- Job: hold the bearings on which the lifting boom of a glazing robot pivots, at the top of its post.
- The post is two upright steel plates, each 15 mm thick, with inner faces 90 mm apart. Their heads are rounded to 90 mm about the pivot axis.
- Two flanged bronze bushes go in, one from each end: 40 bore, 48 outside, 40 long, flange 60 × 2.5.
- The boom's cheeks turn outside the bushes; their inner faces are 130 mm apart.
- Load: about 45 kN across the axis, mostly upward, with slow swings of 78°.
- Outdoors, with dust and rain; the bushes must be greased from outside.
- 150 a year.

The sleeve is turned from S355 tube, because it is welded into both post plates. The bush seats are bored through after welding, in one pass, so that weld distortion can't put them out of line. The program shows the finished bore: the sleeve is welded in with a bore of 46 mm, which leaves 1 mm a side to take out, and the lead-ins inside its mouths are cut after the boring.

Length comes from the stack. At 124 mm it stands 2 mm proud of each plate, and with two 2.5 mm flanges it fills 129 of the 130 mm between the cheeks. That leaves 1 mm of side play.

An outside of 70 mm gives an 11 mm wall round the 48 mm seat and backs the whole 60 mm flange. The bushes see 45,000 / (2 × 40 × 40) = 14 MPa.

Between them 44 mm of bore stays free as a grease chamber. A 6 mm hole at mid-length takes the nipple. Both mouths have a 0.5 mm lead-in for pressing.

The part in OpenSCAD (millimetres):

```openscad
// Post boss.

$fn = 96;

PIVOT_BUSH = [40, 48, 40, 60, 2.5];
POST_BOSS = [70, 124];
ALONG_X = [0, 90, 0];
lead_in = 0.5;

// Holes through one wall, each from its place on the skin inward.
module drill_wall(places, diameter, wall) {
    for (place = places)
        translate(place)
            rotate(ALONG_X)
                cylinder(d = diameter, h = 2 * wall + 2, center = true);
}

// A turned sleeve about its middle, with a lead-in at each mouth.
module boss(outside, bore, length, nipple = false) {
    ro = outside / 2;
    ri = bore / 2;
    h = length / 2;
    c = lead_in;

    difference() {
        rotate_extrude()
            polygon([
                [ri + c, -h], [ro - c, -h],
                [ro, -h + c], [ro, h - c],
                [ro - c, h], [ri + c, h],
                [ri, h - c], [ri, -h + c]
            ]);
        if (nipple)
            drill_wall([[ro, 0, 0]], 6, (outside - bore) / 2);
    }
}

module post_boss() {
    boss(POST_BOSS[0], PIVOT_BUSH[1], POST_BOSS[1], nipple = true);
}

post_boss();
```
